Two planetary stages of a crawler's final drive run in this ring, which is also the wall of the turning, oil-filled drum. From the hub's face at 0, four planets (module 4, 35 teeth, shift −0.3, axes on a 108 mm radius) run between 8 and 92 mm, and three (38 teeth, same shift, 102 mm radius) between 121 and 156 mm. They push with up to 45 and 11 kN each, and the ring passes 38 kN m to the hub. Hub and end cover, 164 mm apart, each have a 371.75 mm spigot 5 mm high; twenty M14 screws on a 410 mm circle run from cover to hub, with four 16 mm dowels (ISO 2338, unhardened) between them at the hub. A sprocket of 446 mm bore must pass over the outside. 380 x 3.5 mm O-rings seal both faces against mud. 200 a year.

Both stages ask for the same ring: 108 × 2 / 4 + 35 and 102 × 2 / 4 + 38 both make 89 teeth. One set of teeth therefore serves both and can be shaped in one set-up. A broach for it would be over 360 mm across, which 200 rings a year don't pay for.

The blank is sawn from thick-walled 42CrMo4 tube, 440 mm outside, which leaves 3 mm all round for the sprocket. The faces are ground, and the teeth are induction-hardened after shaping.

The wall has to hold teeth and screws together. From the tooth roots to the 15.5 mm screw holes there are 15 mm of steel, and 7 mm outside them.

Each end has a 372 mm recess, 6 mm deep, so the 5 mm spigots enter with 0.25 mm of play and don't bottom, and an O-ring groove 2.7 mm deep. Without the screws' grip, the four dowels would take the whole 38 kN m: 46 kN each, or 230 MPa of shear. Unhardened pins yield at about that, so hardened ones of the same size (ISO 8734) must be fitted instead. Their holes have 0.1 mm of play here so that the ring goes on; as that is less than the spigot's, the dowels centre the ring at the hub.

The model, in CadQuery:

```python
"""Ring gear. The drum. Both stages run in its teeth. The hub's face lies at z = 68, the cover's at z = 232."""

from math import acos, cos, degrees, pi, radians, sin, tan
import cadquery as cq

DRUM_D = 440
DRUM_SCREWS = 20
DRUM_SCREW_R = 205
DRUM_DOWELS = 4
DRUM_DOWEL = 16
DOWEL_L = 40
DOWEL_PLAY = 0.1
RING_Z = (68, 232)
SPIGOT_D = 372
SPIGOT_H = 5
RING_SEAL_D, RING_SEAL_CORD, RING_GROOVE_W, RING_GROOVE_H = 380, 3.5, 5, 2.7
MODULE, SHIFT, BACKLASH, RING_TEETH = 4, 0.3, 0.2, 89
PRESSURE_ANGLE = radians(20)
CLEARANCE = {4: 4.5, 10: 11, 12: 13.5, 14: 15.5, 16: 17.5}
DRILL_POINT = tan(radians(20))


def polar(r, angle):
    return r * cos(radians(angle)), r * sin(radians(angle))


def circle_of(r, count, first=0):
    return [polar(r, first + k * 360 / count) for k in range(count)]


def dowel_hole(d, depth):
    """Reamed so deep from z = 0 up, in a hole that is drilled a little further."""
    core, floor = (round(d) - 0.5) / 2, depth + 3
    return (
        cq.Workplane("XZ")
        .polyline([(0, 0), (d / 2, 0), (d / 2, depth), (core, depth), (core, floor), (0, floor + core * DRILL_POINT)])
        .close()
        .revolve(360, (0, 0, 0), (0, 1, 0))
    )


def flank(module, teeth, shift, thicker, low, high):
    """Points (radius, degrees from the tooth's middle) up an involute flank of 20 degrees."""
    pitch_r = module * teeth / 2
    base, involute = pitch_r * cos(PRESSURE_ANGLE), lambda a: tan(a) - a
    half = (pi * module / 2 + 2 * shift * module * tan(PRESSURE_ANGLE) + thicker) / (2 * pitch_r) + involute(PRESSURE_ANGLE)
    low = max(low, base)
    return [(r, degrees(half - involute(acos(base / r)))) for r in (low + (high - low) * (k / 6) ** 1.5 for k in range(7))]


def toothed(module, teeth, shift, socket, z):
    """The outline at height z, a tooth on +x, of the hole that takes a gear's teeth with the backlash socket."""
    side = flank(module, teeth, shift, socket, socket_r(module, teeth, shift), tip_r(module, teeth, shift) + module / 4)
    (root, toe), (tip, crest), step = side[0], side[-1], 360 / teeth
    outline = cq.Workplane("XY", origin=(0, 0, z))
    for middle in (k * step for k in range(teeth)):
        outline = (
            outline.spline([polar(r, middle - a) for r, a in side])
            .threePointArc(polar(tip, middle), polar(tip, middle + crest))
            .spline([polar(r, middle + a) for r, a in reversed(side)])
            .threePointArc(polar(root, middle + step / 2), polar(root, middle + step - toe))
        )
    return outline.close()


def tip_r(module, teeth, shift=0):
    return module * (teeth / 2 + 1 + shift)


def socket_r(module, teeth, shift=0):
    return module * (teeth / 2 - 0.8 + shift)


def drum_dowel_spots():
    return circle_of(DRUM_SCREW_R, DRUM_DOWELS, 180 / DRUM_SCREWS)


ring = (
    cq.Workplane("XY", origin=(0, 0, RING_Z[0]))
    .circle(DRUM_D / 2)
    .pushPoints(circle_of(DRUM_SCREW_R, DRUM_SCREWS))
    .circle(CLEARANCE[14] / 2)
    .extrude(RING_Z[1] - RING_Z[0])
    .cut(toothed(MODULE, RING_TEETH, -SHIFT, BACKLASH, RING_Z[0]).extrude(RING_Z[1] - RING_Z[0]))
)

for z, way in zip(RING_Z, (1, -1)):
    end = cq.Workplane("XY", origin=(0, 0, z))
    spigot = end.circle(SPIGOT_D / 2).extrude(way * (SPIGOT_H + 1))
    groove = (
        cq.Workplane("XY", origin=(0, 0, z))
        .circle(RING_SEAL_D / 2 + RING_SEAL_CORD)
        .circle(RING_SEAL_D / 2 + RING_SEAL_CORD - RING_GROOVE_W)
        .extrude(way * RING_GROOVE_H)
    )
    ring = ring.cut(spigot).cut(groove)

dowel = dowel_hole(DRUM_DOWEL + DOWEL_PLAY, DOWEL_L / 2 + 2)
for x, y in drum_dowel_spots():
    ring = ring.cut(dowel.translate((x, y, RING_Z[0])))

result = ring
```
